Eight shaft ends on a gait trainer's legs need the same retainer to keep arms, cranks and knee pins from moving off sideways, with up to 450 N of thrust. Each end has a central M6 thread 14 mm deep, or 13.5 mm at the crank; the shafts are 16 mm at hip and knee and 25 mm at the crank, where the bore's chamfered mouth is 26 mm across and a key reaches 15.5 mm from the axis. The shafts end 0.2 mm below the arms' faces at the hip and 0.5 mm below the crank's face; the knee pins stand 1 mm out of their forks. A link swings across the crank's end, 5.2 mm outside the crank's face. Clothing and straps pass close by, so nothing should stand out that could catch, and the machine is wiped with disinfectant; 800 are needed a year.

The crank end sets the size for all eight places. A 32 mm disc, chamfered 0.5 mm at the edge, bears out to 15.5 mm from the axis. That covers the key and leaves a seat 2.5 mm wide round the 26 mm mouth. One size for every place also makes a single batch of 800, turned from bar.

I use 303 stainless because it turns easily and needs no coating.

To keep the face smooth, an M6 countersunk screw sits in a 90° sink 13.44 mm across. The sink is 3.4 mm deep, so a 4 mm disc keeps a short straight land below it. A 16 mm screw then reaches 12 mm past the disc: it holds in 12 mm of thread at the knee, 11.8 mm at the hip and 11.5 mm at the crank, and nowhere comes to the thread's end. With the screw flush, the disc clears the link at the crank by 1.2 mm.

The part in CadQuery (millimetres):

```python
"""End washer."""

import cadquery as cq

CLEAR = {3: 3.4, 4: 4.5, 5: 5.5, 6: 6.6, 8: 9, 10: 10.2}  # clearance holes by thread
LEAD_IN = 0.5
END_WASHER_D = 32
END_WASHER_T = 4
END_SINK = 13.44

washer = (
    cq.Workplane("XY")
    .circle(END_WASHER_D / 2)
    .extrude(END_WASHER_T)
    .edges("%CIRCLE")
    .chamfer(LEAD_IN)
    .faces(">Z")
    .workplane(origin=(0, 0, END_WASHER_T))
    .cskHole(CLEAR[6], END_SINK, 90)  # for an ISO 10642 M6 screw
)

result = washer
```
